We need a holder for the battery pack under a toy quadcopter's circuit board, 50,000 a year. Datum: centre of the board's underside, x forward, y left, z up. The floor is at z = -13.

- Pack: 24 x 17 x 7 mm, 4.2 g; some are 0.5 mm longer or 0.6 mm thicker. It slides in from the front on a 0.2 mm film under the board, with its back end at x = -11.5.
- Board: four arms at 45 degrees to x, 1 mm thick. Screws 1.4 x 5 with 2.7 mm heads go up through them, 17.3 mm from the centre, into blind holes that end at z = 4.4.
- Locating holes: 1.2 mm, at (0, 9.45) and (-12.15, 0).
- Battery socket: 7 x 3.4 x 5.6 mm, on loose leads from (-0.75, -14.1) and (1.2, -11.8). Stow it on the right, mouth forward.

Customers change the pack by hand. It must stay in when a parcel is dropped: allow 4 N forward. With a normal pack in, keep at least 3 mm above the floor, as the craft sinks when it lands.

The pack must hold itself in yet come out without tools, so the holder is an ABS moulding with its spring built in, made in a straight pull.

The box is 17.6 mm wide inside, with 1 mm walls, and ends 3.6 mm above the floor. Two runners stand 7.6 mm below the film, which leaves room for a swollen pack. Between them a tongue of the floor is moulded to stand 0.4 mm into the pack's space, so it presses any pack upward. Its hook, 1.6 mm high, stands 24.5 mm from the back stop. The hook's face is almost square, so a forward jolt doesn't cam it open. A 15 mm opening at the back lets a fingertip push the pack out.

Four ears 1.2 mm thick take the screws, whose points then stop 0.6 mm short of the holes' ends. Two tapered pegs locate the box. On the right, the socket lies against two ribs, and a sprung jaw reaches 0.6 mm under it.

CAD program (CadQuery, mm):

```python
"""Battery mount."""

from math import radians, tan
import cadquery as cq

DRAFT = 1
SCREW_AT = 17.3
EAR_HOLE_D = 1.8
BOARD_T = 1
PEG_D = 1
CELL_L = 24
CELL_W = 17
CELL_H = 7
CELL_PLAY = 0.3
CELL_LONG = 0.5
CELL_SWELL = 0.6
LINER_T = 0.2
CELL_Z = -(LINER_T + CELL_H)
TRAY_BACK, TRAY_FRONT, TRAY_W, TRAY_FLOOR, TRAY_WALL = -11.5, 10, CELL_W + 2 * CELL_PLAY, -8.4, 1
TRAY_LEAD_IN, RUNNER_W = 0.3, 1
EAR_W, EAR_T = 4.2, 1.2
THUMB_W, THUMB_END, THUMB_TOP = 15, -5.5, -3.5  # an opening at the back, where a fingertip pushes the cell out
LATCH_ROOT, LATCH_KNEE, LATCH_TIP, LATCH_W, LATCH_SLIT = -2, 8, 17, (10, 8), 1.2  # a tongue of the floor, so wide at root and tip
LATCH_PRESS, HOOK_H, HOOK_T, HOOK_AT = 0.4, 1.6, 1.2, TRAY_BACK + CELL_L + CELL_LONG  # its knee presses the cell up, and its square hook stands before it
RUNNER_PITCH = LATCH_W[0] + 2 * LATCH_SLIT + RUNNER_W
PEGS = [(0, (TRAY_W + TRAY_WALL) / 2 + 0.15), (TRAY_BACK - TRAY_WALL / 2 - 0.15, 0)]
PLUG_W = 3.4
PLUG_H = 5.6
CLIP_AT, CLIP_L, CLIP_TOP = 7, 6, -2.6
JAW_W, JAW_PLAY, JAW_SLOT = 3, 0.25, 2
JAW_BARB, JAW_PRESS = 0.6, 0.25  # the barb's sloping back presses on the socket's lower edge
CLIP_WALL = TRAY_W / 2 + TRAY_WALL + (CLIP_TOP - TRAY_FLOOR + TRAY_WALL) * tan(radians(DRAFT))


def rounded_rect(back, length, width, radius):
    """A rounded rectangle that reaches forward from x = back."""
    return cq.Sketch().push([(back + length / 2, 0)]).rect(length, width).reset().vertices().fillet(radius)


def tray_block(wall):
    """The battery mount's box, open toward +x; without a wall, the room for the cell."""
    outline = rounded_rect(TRAY_BACK - wall, LATCH_TIP + 3 - TRAY_BACK, TRAY_W + 2 * wall, 0.5 + wall)
    return (
        cq.Workplane("XY", origin=(0, 0, TRAY_FLOOR - wall))
        .placeSketch(outline)
        .extrude(wall - TRAY_FLOOR, taper=-DRAFT)
        .faces("<Z")
        .edges()
        .fillet(0.4 + wall)
    )


def tray_room():
    """The room for the cell, with its flared mouth."""
    half, flared = TRAY_W / 2 - TRAY_LEAD_IN, TRAY_W / 2 + TRAY_LEAD_IN
    side = [(TRAY_FRONT - 4 * TRAY_LEAD_IN, half), (TRAY_FRONT, flared), (LATCH_TIP, flared)]
    return (
        cq.Workplane("XY", origin=(0, 0, TRAY_FLOOR))
        .polyline([(x, -y) for x, y in side] + side[::-1])
        .close()
        .extrude(-TRAY_FLOOR, taper=-DRAFT)
        .union(tray_block(0))
    )


def latch_top():
    """The upper face of the latch as moulded, as (x, z): root, knee, hook and lead-in."""
    knee = CELL_Z + LATCH_PRESS
    return [(LATCH_ROOT, TRAY_FLOOR), (LATCH_KNEE, knee), (HOOK_AT, knee), (HOOK_AT + 0.05, knee + HOOK_H), (HOOK_AT + 0.6, knee + HOOK_H), (LATCH_TIP, knee - 0.7)]


def latch():
    root, knee, hook, *_, tip = top = latch_top()
    side = [(LATCH_ROOT, LATCH_W[0] / 2), (LATCH_TIP, LATCH_W[1] / 2)]
    under = [(x, z - t) for (x, z), t in ((root, TRAY_WALL), (knee, HOOK_T), (hook, HOOK_T), (tip, HOOK_T))]
    outline = (
        cq.Workplane("XY")
        .polyline([(x, -y) for x, y in side] + side[::-1])
        .close()
        .extrude(TRAY_FLOOR - TRAY_WALL)
    )
    return (
        cq.Workplane("XZ")
        .polyline(under + top[::-1])
        .close()
        .extrude(LATCH_W[0], both=True)
        .intersect(outline)
    )


def jaw_face():
    """The inner face of the clip's jaw, as (y, z): root, foot, and the barb under the socket."""
    side, low = -CLIP_WALL - PLUG_W, CLIP_TOP - PLUG_H + JAW_PRESS
    return [(side - JAW_PLAY, 0), (side, low), (side + JAW_BARB, low - JAW_BARB)]


def clip():
    """A roof on the wall, two ribs that the socket lies against, and a jaw that snaps under it."""
    root, foot, barb = jaw_face()
    back, tip, wall = root[0] - EAR_T, TRAY_FLOOR - TRAY_WALL, TRAY_W / 2 + TRAY_WALL / 2
    roof = (
        cq.Workplane("XY")
        .moveTo(CLIP_AT, (back - wall) / 2)
        .rect(CLIP_L, -back - wall)
        .moveTo(CLIP_AT, root[0] + JAW_SLOT / 2)
        .rect(JAW_W, JAW_SLOT)
        .extrude(-EAR_T)
    )
    ribs = (
        cq.Workplane("XY", origin=(CLIP_AT, -wall - PLUG_W / 2, 0))
        .rarray(CLIP_L - EAR_T, 1, 2, 1)
        .rect(EAR_T, PLUG_W)
        .extrude(CLIP_TOP)
    )
    jaw = (
        cq.Workplane("YZ", origin=(CLIP_AT, 0, 0))
        .polyline([(back, 0), (back, -EAR_T), (foot[0] - TRAY_WALL - 0.1, tip), (foot[0] - 0.1, tip), barb, foot, root])
        .close()
        .extrude(JAW_W / 2, both=True)
    )
    return roof.union(ribs).union(jaw)


runner_top = CELL_Z - CELL_SWELL
front = cq.Plane(origin=(TRAY_FRONT, 0, TRAY_FLOOR - TRAY_WALL), xDir=(0, 1, 0), normal=(1, 0, -tan(radians(DRAFT))))
part = tray_block(TRAY_WALL).cut(cq.Workplane(front).rect(60, 60).extrude(30))

# an ear under each arm of the board, and the clip
ears = cq.Workplane("XY").polarArray(SCREW_AT - 3, 45, 360, 4).slot2D(6 + EAR_W, EAR_W).extrude(-EAR_T)
ear_holes = cq.Workplane("XY").polarArray(SCREW_AT, 45, 360, 4).circle(EAR_HOLE_D / 2).extrude(-EAR_T)
pegs = cq.Workplane("XY").pushPoints(PEGS).eachpoint(
    lambda loc: cq.Solid.makeCone(PEG_D / 2, PEG_D / 2 - 0.05, BOARD_T).moved(loc), True
)
part = part.union(ears).union(clip()).cut(tray_room()).cut(ear_holes).union(pegs)

# the thumb opening, the latch between its slits, and two runners under the cell's edges
thumb = (
    cq.Workplane("XY", origin=(0, 0, THUMB_TOP))
    .placeSketch(rounded_rect(THUMB_END - CELL_L, CELL_L, THUMB_W, THUMB_W / 4))
    .extrude(-CELL_H, taper=-DRAFT)
)
slits = (
    cq.Workplane("XY", origin=(0, 0, TRAY_FLOOR))
    .placeSketch(rounded_rect(LATCH_ROOT, CELL_L, LATCH_W[0] + 2 * LATCH_SLIT, LATCH_SLIT / 2))
    .extrude(-TRAY_WALL)
)
runner = (
    cq.Workplane("XZ", origin=(0, RUNNER_PITCH / 2, 0))
    .polyline([(THUMB_END, TRAY_FLOOR), (TRAY_FRONT, TRAY_FLOOR), (TRAY_FRONT - 2, runner_top), (THUMB_END + 1, runner_top)])
    .close()
    .extrude(RUNNER_W / 2, both=True)
)
part = part.cut(thumb).cut(slits).union(latch()).union(runner).union(runner.mirror("XZ"))

result = part
```
